- Holds the front guard ring of a saw's wheel hood at its distance from the rear one.
- Rings: S355 plate, 8 mm thick, inner faces 180 mm apart. Each has lugs 100 mm wide that reach out to 325 mm from the hood's centre, at 45° left and right of upright.
- One bridge stands at each of the two lug positions. The rear ring is fixed to the column; the front one hangs on the bridges alone.
- Load: a straying wire presses on the front ring with 1.6 kN, in any direction in its plane.
- Rain and slurry; welded and painted with the hood.
- 20 a year.

A flat plate is stiff across its width and soft across its thickness. The two bridges stand at right angles to each other, so they carry an upright push edgewise, with 1.13 kN in each. A level push through the hood's centre gets no such help: edgewise forces that could take it would also turn the ring. Each plate then takes 1.6 / √2 = 1.13 kN through its thickness.

At the window's end the two strips have a section modulus of 2 x 22 x 8² / 6 = 469 mm³. If both rings keep the plates' ends square, the lever is 55 mm and the stress 133 MPa. If the front ring gives freely, the lever is 145 mm and the stress 350 MPa, hardly below yield. A push off to one side also twists the ring and bends both plates through their thickness. All this is to be tested; if the plates stay bent, the window must go, as a solid plate sees 227 MPa at most from the level push.

I laser-cut it from 8 mm S355, 180 mm long to fill the gap. The width is 84 mm, which leaves 8 mm of each lug on both sides for the fillet weld.

A window of 40 x 110 mm with 15 mm corners takes out about 0.26 kg. It leaves two strips 22 mm wide. With all 1.6 kN edgewise on one bridge, the strips see about 80 MPa at the window's end, against a yield of 355 MPa. Solid ends of 35 mm spread the load into the welds.

The model, in CadQuery:

```python
"""Hood bridge, drawn about its own middle, not the hood's centre: x across the lug, y from ring to ring."""

import cadquery as cq

WEB = 8  # webs, flags, hoods, shoes
HOOD_GAP = 180
HOOD_LUG_W = 100

t = WEB
profile = cq.Workplane("XY").box(HOOD_LUG_W - 16, HOOD_GAP, t)
window = cq.Workplane("XY").box(40, HOOD_GAP - 70, t).edges("|Z").fillet(15)

result = profile.cut(window)
```
